A motor's rotor must float 0.3 mm endwise between its two bearings. The lengths of the stacked parts on the shaft scatter, so a separate stop near the front bearing has to absorb the error at assembly.

Interfaces, measured back from the front bearing's inner face:
- A polyester washer, 4 mm outside, 1.9 mm bore and 0.25 mm thick, runs between the stop and the bearing. With the rotor centred, the stop's front face is at 0.4 mm.
- An insulator's neck ends at 2.65 mm. The stop must not reach it.
- The shaft has a fine knurl, 2.00 mm over its crests, behind 0.9 mm; ahead of that it is 1.96 mm.

The stop goes on from the front, must hold wherever it is set, and turns at up to 8,750 rpm. The gears give no steady thrust. We build 500,000 motors a year.

A plain press-fit ring can be pushed on to a gauge and stays where it is left, so no shims need sorting. Free-cutting brass suits this: the knurl's crests bite into it, and it is faced, drilled, turned and parted from bar in one holding.

The length is 1.8 mm. The rear face then lies at 2.2 mm, which leaves 0.45 mm before the neck for adjustment, and about 1.15 mm of the bore, clear of its chamfer, grips the knurl. The bore is 1.95 mm, 0.05 mm tight over the crests.

The outside is 3.5 mm, so the end face backs most of the 4 mm washer. Only the rear end of the bore has a chamfer, 0.15 mm, to lead onto the shaft.

The model, in CadQuery:

```python
"""Spacer sleeve. Pressed on from the front, to a gauge that measures from the commutator's end face,
the rotor's stop toward the rear bearing; this sets the rotor's end float.

Z = 0 is the rear end, nominally 2.2 mm behind the front bearing's inner face; Z runs forward, toward that bearing.
"""

import cadquery as cq

EDGE_BREAK = 0.15
SLEEVE_D, SLEEVE_BORE, SLEEVE_LENGTH = 3.5, 1.95, 1.8

sleeve = (
    cq.Workplane("XY")
    .circle(SLEEVE_D / 2)
    .circle(SLEEVE_BORE / 2)
    .extrude(SLEEVE_LENGTH)
    .faces("<Z")
    .edges(cq.selectors.RadiusNthSelector(0))
    .chamfer(EDGE_BREAK)
)

result = sleeve
```
